A hub joins a servo motor's plain shaft to the sun gear of a gearbox, and must let the motor be pulled out. Datum: the face against the sun; mm toward the motor.

- Sun: shank 9.03 across, 14 long, pressed in.
- Ball bearing: bore 17, from 9.4 to 19.4, fixed on the hub both ways.
- Seal for a 17 mm shaft: from 21.4 to 28.4, slid on from the motor side. Grease must not pass to the motor.
- Motor shaft: 11 k6, from 35.4 to the motor's face at 58.4.
- Clamp ring: bore 15, from 44.4 to 54.4, kept in place by a 3 mm radial pin.
- 2.4 Nm peak, 4050 rpm, little run-out at the sun.
- 2,000 a year.

Two blind bores meet the grease requirement: the sun's ends at 17.6 and the motor's starts at 31, with solid steel between them. The hub is turned from heat-treated 42CrMo4.

The motor's bore is reamed to 11.02 mm. A 1 mm slit right across, from 33 to the end at 55, makes two jaws 2 mm thick that the ring can close. It starts 3.6 mm behind the seal land. A 3.2 mm hole takes the ring's pin, and a shoulder at 44.4 stops the ring.

The bearing sits between a 21 mm collar and a circlip groove. The 17 mm seal land is induction hardened against the lip; behind it the hub is 16.2 mm, so the seal slides on easily. Land, bearing seat and sun bore are ground after hardening, the last two in one holding, which keeps the sun's run-out small.

The part in FreeCAD (millimetres):

```python
"""Input hub. The sun's bore is ground to H6 after hardening, in one holding with the bearing seat."""

import FreeCAD as App
import Part
from FreeCAD import Vector

slip = 0.02  # play of a ground, reamed or slit fit
light = 0.01  # interference at a ball bearing's ring: k5 on a shaft, N7 in a bore
gear_len = 46
input_len = 24
neck_len = 21
input_x = gear_len  # stations count from the gearbox's mounting face
neck_x = input_x + input_len
plate_x = neck_x + neck_len
dowel_free = 3.2
planet_w = 10
cheek_z = 36
window_len = planet_w + 1.2
planet_z = cheek_z + (window_len - planet_w) / 2
sun_w, sun_shank_d, sun_shank_len = 12, 9, 14
sun_x = planet_z - (sun_w - planet_w) / 2
input_bearing, input_seal = (17, 35, 10), (17, 28)  # 6003 C3
input_bearing_z = 11
input_end = input_len + 6
key_hole_z = 6
motor_shaft_d = 11
hub_x, hub_len, hub_nose_d, hub_collar_d, hub_neck_d, hub_tube_d = sun_x + sun_w, 55, 15, 21, 16.2, 15
hub_bearing_z, hub_land_end = input_x + input_bearing_z - hub_x, input_x + input_end + 1 - hub_x
hub_collar_z, hub_seat_d = hub_bearing_z + input_bearing[2], input_bearing[0] + light
hub_land_z = hub_collar_z + 1.6
clamp_w = 10
clamp_d = 32
clamp_x = plate_x + key_hole_z  # the middle of the ring, 14 from the motor shaft's tip
hub_shoulder_z = clamp_x - clamp_w / 2 - hub_x
slit_w, hub_slit_z, hub_bore_z, sun_bore_z = 1, 33, 33, sun_shank_len + 2
hub_outside = [(hub_nose_d, 0, 0.6), (hub_nose_d, hub_bearing_z - 2.6), (hub_seat_d, hub_bearing_z - 2.6, 0.4), (hub_seat_d, hub_collar_z), (hub_collar_d, hub_collar_z, 0.3),
               (hub_collar_d, hub_land_z, 0.3), (input_seal[0], hub_land_z), (input_seal[0], hub_land_end), (hub_neck_d, hub_land_end + 1.5), (hub_neck_d, hub_shoulder_z),
               (hub_tube_d - slip, hub_shoulder_z), (hub_tube_d - slip, hub_len, 0.5)]
hub_inside = [(sun_shank_d, 0, 0.4), (sun_shank_d, sun_bore_z), (0, sun_bore_z + 1.6), (0, hub_bore_z - 2), (motor_shaft_d + slip, hub_bore_z), (motor_shaft_d + slip, hub_len, 0.5)]
hub_clip = (16.2, hub_bearing_z - 1.1, hub_bearing_z)  # DIN 471 17


def outlines(outside, inside):
    """The outer and the inner line of a turned piece as (diameter, z), with their chamfers cut."""
    ring = [*outside, *inside[::-1]]
    cut = []
    for k, (d, z, *size) in enumerate(ring):
        ends = [(d, z)]
        if size:
            ways = [Vector((other[0] - d) / 2, 0, other[1] - z).normalize() * size[0] for other in (ring[k - 1], ring[(k + 1) % len(ring)])]
            ends = [(d + 2 * way.x, z + way.z) for way in ways]
        cut.append(ends)
    return [p for ends in cut[:len(outside)] for p in ends], [p for ends in cut[len(outside):] for p in ends][::-1]


def half_section(outside, inside):
    outer, inner = outlines(outside, inside)
    points = [Vector(d / 2, 0, z) for d, z in [*outer, *inner[::-1]]]
    return Part.Face(Part.makePolygon([*points, points[0]]))


def band(d, other_d, z0, z1):
    """The half section of a plain ring."""
    return half_section([(max(d, other_d), z0), (max(d, other_d), z1)], [(min(d, other_d), z0), (min(d, other_d), z1)])


def groove(seat, from_d):
    return band(seat[0], from_d, *seat[1:])


origin, axis = Vector(0, 0, 0), Vector(0, 0, 1)
hub = half_section(hub_outside, hub_inside).revolve(origin, axis, 360)
hub = hub.cut(groove(hub_clip, input_bearing[0] + 1).revolve(origin, axis, 360))
hub = hub.cut(Part.makeBox(clamp_d, slit_w, hub_len, Vector(-clamp_d / 2, -slit_w / 2, hub_slit_z)))
# for the clamp ring's pin
hub = hub.cut(Part.makeCylinder(dowel_free / 2, hub_tube_d, Vector(0, 0, clamp_x - hub_x), Vector(-1, 0, 0)))

result = hub.removeSplitter()
Part.show(result)
```
